- One of two opposed pivots on which a tonearm tilts. Friction and play must both be close to nil.
- Datum: end face of the arm's hub. A 683 ball race (3 x 7 x 3 mm) lies flush in it.
- The yoke's aluminium cheek covers 1.5 to 7.5 mm outward from the datum and has an M4 x 0.5 hole on the race's axis.
- The screw must carry the race's inner ring, touch nothing else on the race, and be set from outside until the play vanishes. It is then secured.
- The inner ring is 4.3 mm outside.
- Load: about 1 N in play, 20 N sideways in handling; tilt of a few degrees.
- 400 a year.

The pin must slide into the race, since a tight ring couldn't follow the adjustment. It is 2.988 mm in diameter to js6, 3 mm long, and chamfered at the tip.

Behind it the 4 mm thread ends in a shoulder that pushes on the 4.3 mm inner ring and stays clear of the shield. The M4 x 0.5 thread makes a tenth of a turn 0.05 mm. It is 11 mm long, so 3.5 mm stands outside the cheek with a 1 mm screwdriver slot. Thread lock holds the setting.

Free-cutting steel 11SMnPb30 suits a small turned piece, and blackening gives some protection indoors. Under 20 N, acting 3 mm from the cheek, the thread root sees 60 / 3.8 = 16 MPa.

The model, in CadQuery:

```python
"""Pivot screw."""

import cadquery as cq

RACE_PLAY = 0.012
TILT_RACE = (3, 7, 3)
PIVOT_L = 11


d, _, wide = TILT_RACE
journal = (
    cq.Workplane("XY")
    .circle((d - RACE_PLAY) / 2)
    .extrude(-wide)
    .faces("<Z")
    .chamfer(0.3)
)
screw = (  # M4 x 0.5; its shoulder bears on the inner ring
    cq.Workplane("XY")
    .circle(4 / 2)
    .extrude(PIVOT_L)
    .faces("<Z")
    .chamfer(0.2)
    .faces(">Z")
    .chamfer(0.4)
    .union(journal)
)
slot = cq.Workplane("XY", origin=(0, 0, PIVOT_L)).box(5, 1, 2)

result = screw.cut(slot)
```
